- The front part of a small robot's closed loudspeaker box. With the baffle that closes it from behind, it should hold at least 75 cm³ of air.
- Datum: the robot's vertical axis at table level; y points back.
- Baffle: meets the box at y 19.5. Its rebate is 56.6 wide × 55.8 high, corner radius 7.3, centred 52.1 high and 2.5 deep.
- Driver: the magnet's back ends at y 20.95, centred 56 high, and rests on 2 mm foam.
- Supports: three bought rubber grommets for a 6 mm hole in a 1.5 mm panel, at (0, −37.5) and (±35.5, 11.5), panel underside 33 high.
- Room: x ±30 except at the supports; 22.5 to 47 high in front of y 16.5, and up to 81.5 behind it. The main body stays behind y −32.
- Two 1.1 mm speaker wires leave forward, airtight.
- 50,000 a year, indoors.

The air has to come from an L-shaped space, so the box is a low tray that runs forward under the electronics and an upright plate behind them. The tray is 21 mm high and reaches to y −31; the plate rises to 80.7 mm. Both are 58 mm wide where they meet, with 2 mm walls.

Moulded ABS gives this shape in one piece and bonds well. The core draws out backward through the open joint face.

At the joint a 1.2 mm tongue stands 2.4 mm into the baffle's rebate, with 0.1 mm for adhesive. The lap makes a longer leak path than a butt joint.

Three ears, 1.5 mm thick with 6 mm holes, take the grommets, so no screw touches the box. The magnet's foam rests on the upright plate. A 3.4 mm hole beside it lets the two wires out and is filled with hot melt.

The part in CadQuery (millimetres):

```python
"""Speaker box."""

import math
import cadquery as cq

WALL = 2  # wall of the inner mouldings
DRAFT = 0.6
BOND = 0.1  # adhesive film
BOX_SCREWS = [(0, -37.5), (-35.5, 11.5), (35.5, 11.5)]
BOX_Y, BOX_W, BOX_Z, BOX_TOP, BOX_ROUND = 17.5, 58, 23.5, 80.7, 8  # 85 cm3 of air
BOX_FRONT_Y, BOX_STEP_Z = -31, 44.5  # the box's low part lies under the main board
JOINT_Y = BOX_Y + WALL
JOINT_LAP = 2.5
TONGUE_T = 1.2
EAR_Z, EAR_T, EAR_W, EAR_HOLE = 33, 1.5, 11.4, 6
GROMMET_LIP = 1.5
GROMMET_SQUEEZE = 0.5
BOX_SEAT_Z, SPIGOT_Z = EAR_Z - GROMMET_LIP, EAR_Z + EAR_T + GROMMET_LIP - GROMMET_SQUEEZE
SPEAKER_WIRE = (-21.5, 64)
SEAL_D = 3.4


def tan(degrees):
    return math.tan(math.radians(degrees))


def rib(x, z, length, thickness, tip, root):
    """A straight rib along y, of that length and thickness at the tip, wider by the draft toward the root."""
    grow = 2 * abs(root - tip) * tan(DRAFT)
    return (
        cq.Workplane("XZ", origin=(x, root, z))
        .rect(length + grow, thickness + grow)
        .workplane(offset=root - tip)
        .rect(length, thickness)
        .loft(ruled=True)
    )


def box_body(sections, inset=0):
    """The body through two or more rounded rectangles across y, each as (y, width, bottom, top)."""
    outlines = [
        cq.Sketch()
        .rect(width - 2 * inset, high - low - 2 * inset)
        .vertices()
        .fillet(BOX_ROUND - inset)
        .reset()
        .moved(cq.Location((0, (low + high) / 2, -y)))
        for y, width, low, high in sections
    ]
    return cq.Workplane("XZ").placeSketch(*outlines).loft(ruled=True)


def box_rim(start, end, inset=0, draft=DRAFT):
    """A slice of the box's outline, which the draft narrows toward the rear."""
    lean = (end - start) * tan(draft)
    return box_body(((start, BOX_W, BOX_Z, BOX_TOP), (end, BOX_W - 2 * lean, BOX_Z + lean, BOX_TOP - lean)), inset)


def box_tray(inset=0):
    """The box's low part, or the room in it."""
    lean, end = (BOX_Y - BOX_FRONT_Y) * tan(DRAFT), JOINT_Y if inset else BOX_Y
    front = (BOX_FRONT_Y + inset, BOX_W - 2 * lean, BOX_Z + lean, BOX_STEP_Z - lean)
    return box_body((front, (end, BOX_W, BOX_Z, BOX_STEP_Z)), inset).edges("<Y").fillet(1.5 * WALL - inset)


ear_z, (_, front_y), (ear_x, ear_y) = EAR_Z + EAR_T / 2, BOX_SCREWS[0], BOX_SCREWS[-1]
ear_t, inner_x, outer_x = EAR_T - EAR_W * tan(DRAFT), BOX_W / 2 - WALL / 2, ear_x + EAR_W / 2

box = (
    box_tray()
    .union(box_rim(BOX_Y, JOINT_Y))
    .union(box_rim(JOINT_Y, JOINT_Y + JOINT_LAP - BOND, WALL - TONGUE_T))
    .cut(box_rim(JOINT_Y, JOINT_Y + JOINT_LAP, WALL, -DRAFT))
    .cut(box_tray(WALL))
    .union(rib(0, ear_z, EAR_W, ear_t, front_y - EAR_W / 2, BOX_FRONT_Y + 1))
)
for side in (-1, 1):
    box = box.union(
        rib(side * (inner_x + outer_x) / 2, ear_z, outer_x - inner_x, ear_t, ear_y - EAR_W / 2, BOX_Y)
    )

screw_holes = (
    cq.Workplane("XY", origin=(0, 0, BOX_SEAT_Z))
    .pushPoints(BOX_SCREWS)
    .circle(EAR_HOLE / 2)
    .extrude(SPIGOT_Z - BOX_SEAT_Z)
)
wire_hole = (
    cq.Workplane("XZ", origin=(0, JOINT_Y, 0))
    .center(*SPEAKER_WIRE)
    .circle(SEAL_D / 2)
    .extrude(JOINT_Y - BOX_Y)
)
box = box.cut(screw_holes).cut(wire_hole)

result = box
```
